Our air-driven solvent pump has a bellows at each end of its body. Design the cover that forms the air chamber round one of them. Distances run outward from the pump's middle, in mm.

- **Pump body:** flat face at 38, 170 across. Six M6 rods on a 156 circle clamp both covers. They end at 125, and a 3 mm foot plate and a 6 mm nut must fit on them.
- **Half rings:** 137 across and 4 thick, on that face. The cover must hold them down.
- **Drive plate:** 128 across, from 89 to 97 at mid stroke, moving 6 each way. The rim of its outer face has a 1.2 mm chamfer. The cover ends its outward travel.
- **Sensor:** M8 x 1, inductive, range 2.5. It must see the plate's inner face arrive at 84.5.
- **Air:** one G1/4 elbow, opposite the sensor.

Air reaches 5 bar, 75 times a minute, day and night, at 15 to 40 °C. Solvent vapour surrounds the pump. 120 a year.

The cover is a pressure cup, a clamp and an end stop. It is turned from an acetal billet. Acetal is stiff and stands repeated loading, and being no metal it does not disturb the inductive sensor.

- **Chamber:** 130 across, 1 mm clear of the plate all round, which puts the plate within the sensor's range. The floor at 103 stops the plate after its 6 mm.
- **End wall:** 11 thick. Held at its edge by the 20 mm side wall, it sees 0.75 × 0.5 × 65² / 11² = 13 MPa.
- **Length:** the end face is at 114, so foot plate and nut reach 123 on rods that end at 125.
- **Mouth:** a step 137.2 across and 4 deep presses on the half rings' outer 3.5 mm.
- **Seal:** a face groove 1.5 deep for 2 mm cord, inside the rods. Air on its 145.6 circle pushes with 8.3 kN, or 1.4 kN a rod.
- **Side ports:** each has a 22 mm spot face, so elbow and sensor nut seat flat on the round wall.

The part in OpenSCAD (millimetres):

```openscad
// Pump head.

$fn = 192;

PUMP_D = 170;
PUMP_BODY = 38;
PUMP_END = 114;
PUMP_STROKE = 6;
PUMP_FLAT = 82;
BELLOWS_END = 89;
HALF_RING_D = 137;
HALF_RING_T = 4;
DRIVE_PLATE_D = 128;
DRIVE_PLATE_T = 8;
HEAD_ROOM = DRIVE_PLATE_D + 2;
HEAD_FLOOR = BELLOWS_END + DRIVE_PLATE_T + PUMP_STROKE;
BOLT_CIRCLE = 156;
HEAD_GROOVE = [140.4, 145.6, 1.5];
SPOT_D = 22;
AIR_PORT_AT = 70;
STROKE_SENSOR_AT = BELLOWS_END - PUMP_STROKE + 1.5;  // a plate reaches its sensor shortly before the end of its discharge
G4 = 13.16;
eps = 0.01;

// An upright cylinder from z0 to z1 with its top edge rounded.
module rounded(d, z0, z1, radius) {
    rotate_extrude()
        polygon(concat(
            [[0, z0], [d / 2, z0]],
            [for (a = [0 : 5 : 90])
                [d / 2 - radius + radius * cos(a), z1 - radius + radius * sin(a)]],
            [[0, z1]]
        ));
}

// A bore along x, outward from the given distance to the axis; way is 1 or -1.
module bore(d, at, way, from, depth) {
    translate([0, 0, at])
        rotate([0, 90 * way, 0])
            translate([0, 0, from])
                cylinder(d = d, h = depth);
}

// Upright holes from z downward.
module holes(d, places, z, depth) {
    for (p = places)
        translate([p[0], p[1], z - depth])
            cylinder(d = d, h = depth + eps);
}

module ring(inner, outer, z0, z1) {
    translate([0, 0, z0])
        linear_extrude(z1 - z0)
            difference() {
                circle(d = outer);
                circle(d = inner);
            }
}

function circle_of(d, count, start) =
    [for (k = [0 : count - 1])
        let (a = start + 360 * k / count)
        [d / 2 * cos(a), d / 2 * sin(a)]];

PUMP_BOLTS = circle_of(BOLT_CIRCLE, 6, 30);

seat = HALF_RING_D / 2 + 0.1;
step = PUMP_BODY + HALF_RING_T;

difference() {
    rounded(PUMP_D, PUMP_BODY, PUMP_END, 1);

    // Room for the drive plate, and the seat of the half rings
    rounded(HEAD_ROOM, PUMP_BODY - eps, HEAD_FLOOR, 2);
    translate([0, 0, PUMP_BODY - eps])
        cylinder(r = seat, h = step - PUMP_BODY + eps);

    ring(HEAD_GROOVE[0], HEAD_GROOVE[1], PUMP_BODY - eps, PUMP_BODY + HEAD_GROOVE[2]);
    holes(6.6, PUMP_BOLTS, PUMP_END, PUMP_END);

    // Air port and stroke sensor, each with a spot face
    for (port = [[G4, AIR_PORT_AT, -1], [8, STROKE_SENSOR_AT, 1]]) {
        bore(port[0], port[1], port[2], 0, PUMP_D);
        bore(SPOT_D, port[1], port[2], PUMP_FLAT, 5);
    }
}
```
